A spraying drone stands on four legs joined in pairs by skid bars. This leg serves the rear left corner and, turned half round, the front right one, so 800 are needed a year. Datum: the centre of its top end; x outward, y rearward, z up.
- A clamp bored 18.1 mm holds it from z = 0 to -25, with an M4 bolt at z = -12 in the direction (-1, 1, 0).
- A link with the same bore, which carries the tank, holds it from z = -25 to -41. Its M4 bolt runs fore and aft at z = -33.
- The skid bar's axis is at x = 113, z = -397, parallel to y. A coupler bored 18.1 mm joins it to the leg's end at y = 1. The skid ties this foot to the next.
- For stability, the level part at the skid must reach at least 50 mm behind the datum.
- Touchdown: 420 N up at the skid.
- It must be cheap, as bad landings will bend some.

Clamp, link and coupler all take an 18 mm tube, so one bent tube makes the whole leg without a weld. It is cheap to make and needs only drilling in a jig.

With the feet tied fore and aft, the lever is the 113 mm outward step: 420 x 113 = 47 N m. A 1.5 mm wall has a section modulus of 296 mm³, so the stress is 160 MPa. Soft tube would stay bent. I bend 6061 in T4 and age it to T6, which yields at about 240 MPa.

The tube runs down to its knee, 68 mm below the top, slopes out and back to the foot, then turns forward along the skid, where it is level from 56 mm behind the datum. Both bends have a 50 mm radius, nearly three diameters, so one tool makes them. The upper bend starts 56 mm down, clear of the 41 mm that are clamped.

Both bolt holes are 4.5 mm. The link's runs fore and aft, where sideways bending stresses the tube least.

The model, in build123d:

```python
"""Left-hand leg."""

from build123d import *

M4_CLEAR = 4.5
LEG_D, LEG_WALL, LEG_AT, LEG_TOP, LEG_KNEE, LEG_BEND = 18, 1.5, 138, 413, 345, 50
SKID_X = 251
FOOT_Y = 266
SKID_END = 139
PAD_D = 32
BRACKET_END = 388
LEG_BOLT_Z = 401
LINK_T = 16
LINK_Z = BRACKET_END - LINK_T / 2


def tube_along(path, d, bore):
    """A round tube swept along a path."""
    with BuildPart(mode=Mode.PRIVATE) as part:
        with BuildSketch(Plane(path @ 0, z_dir=path % 0)):
            Circle(d / 2)
            Circle(bore / 2, mode=Mode.SUBTRACT)
        sweep(path=path)
    return part.part


def leg_corners(hand):
    """Top, knee, foot and skid end of a leg, from its top; hand 1 is the rear left and front right one."""
    return [Vector(0, 0, 0), Vector(0, 0, LEG_KNEE - LEG_TOP), Vector(SKID_X - LEG_AT, hand * (FOOT_Y - LEG_AT), PAD_D / 2 - LEG_TOP),
            Vector(SKID_X - LEG_AT, hand * (SKID_END - LEG_AT), PAD_D / 2 - LEG_TOP)]


def bent(corners, radius):
    with BuildLine(mode=Mode.PRIVATE) as line:
        FilletPolyline(*corners, radius=radius)
    return line.wire()


hand = 1

with BuildPart(mode=Mode.PRIVATE) as part:
    add(tube_along(bent(leg_corners(hand), LEG_BEND), LEG_D, LEG_D - 2 * LEG_WALL))
    with Locations(Plane((0, 0, LEG_BOLT_Z - LEG_TOP), z_dir=(-hand, 1, 0)), Plane((0, 0, LINK_Z - LEG_TOP), z_dir=(0, 1, 0))):
        Cylinder(M4_CLEAR / 2, 2 * LEG_D, mode=Mode.SUBTRACT)

result = part.part
```
